A robot's wrist swings in a fork, and this part is its pivot on one side; an 8 mm drive shaft for the tool turns inside it on the same axis. Measured outward from the wrist's side face, the fork's 60 × 78 × 10 mm bearing lies from 5 to 15 mm. The wrist has a 40 mm bore and can be tapped round it. The shaft runs in two 8 × 22 × 7 mm bearings; its gear's back is 17 mm inside the face, and its pulley's hub 25 mm outside. Grease round the gear must not reach the pulley's belt. The pivot carries about 250 N, and it goes in from the pulley's side. Make 400 a year.

Three bearings share one axis, so I turn their seats on one piece. 7075-T6 keeps the wrist light and is far stronger than 250 N needs.

The part is 42 mm long, from the gear's back to the pulley's hub. One small bearing sits at each end, which gives the shaft its widest support and lets gear and hub bear on the inner rings. Between them the bore narrows to 18 mm. That gives both bearings a shoulder, and takes an 8 × 18 × 5 mm lip seal to hold the grease back.

Outside, a 39.96 mm spigot, 17 mm long, centres the part in the wrist. Next comes the 60 mm seat, 0.01 mm over size for a light press, and a 66 mm flange, 4 mm thick, that backs the large bearing's inner ring.

Four M4 screws on a 50 mm circle run lengthwise under that bearing into the wrist. Beyond the flange the nose shrinks to 34 mm, which leaves room for their heads.

The model, in OpenSCAD:

```openscad
// Bearing seat.

$fn = 96;
eps = 0.01;

PLAY = 0.04;
TIGHT = 0.01;

THIN_BEARING = [60, 78, 10];
GEAR_ROOM = 40;
SMALL_BEARING = [8, 22, 7];  // 608
CROSS_SEAL = [8, 18, 5];  // the seal keeps the grease from the pulley's belt

// Screws: M4, with the thread beginning grip below the head
CLEARANCE = 4.5;
grip = 19;
pcd = 50;
count = 4;
first = 45;
head_z = 19;

// One side of a turned piece from its [diameter, from, to] steps, with both ends chamfered.
function line(steps, way, edge) =
    let (
        points = [for (s = steps) for (z = [s[1], s[2]]) [s[0] / 2, z]],
        last = len(points) - 1,
        r0 = points[0][0], z0 = points[0][1],
        r1 = points[last][0], z1 = points[last][1]
    )
    [
        [r0 - way * edge, z0],
        [r0, z0 + edge],
        for (i = [1 : last - 1]) points[i],
        [r1, z1 - edge],
        [r1 - way * edge, z1]
    ];

function reversed(points) = [for (i = [len(points) - 1 : -1 : 0]) points[i]];

// The [r, z] profile of a turned piece.
function stepped(outside, inside, edge = 0.5) =
    concat(line(outside, 1, edge), reversed(line(inside, -1, edge)));

CARTRIDGE_PROFILE = stepped(
    [
        [GEAR_ROOM - PLAY, -17, 0],
        [THIN_BEARING[0] + TIGHT, 0, 15],
        [66, 15, 19],
        [34, 19, 25]
    ],
    [
        [SMALL_BEARING[1] - TIGHT, -17, -10],
        [CROSS_SEAL[1], -10, 18],
        [SMALL_BEARING[1] - TIGHT, 18, 25]
    ]
);

module bolt_holes() {
    for (k = [0 : count - 1])
        rotate([0, 0, first + 360 * k / count])
            translate([pcd / 2, 0, head_z - grip - eps])
                cylinder(d = CLEARANCE, h = grip + 2 * eps);
}

module cartridge() {
    difference() {
        rotate_extrude()
            polygon(CARTRIDGE_PROFILE);
        bolt_holes();
    }
}

cartridge();
```
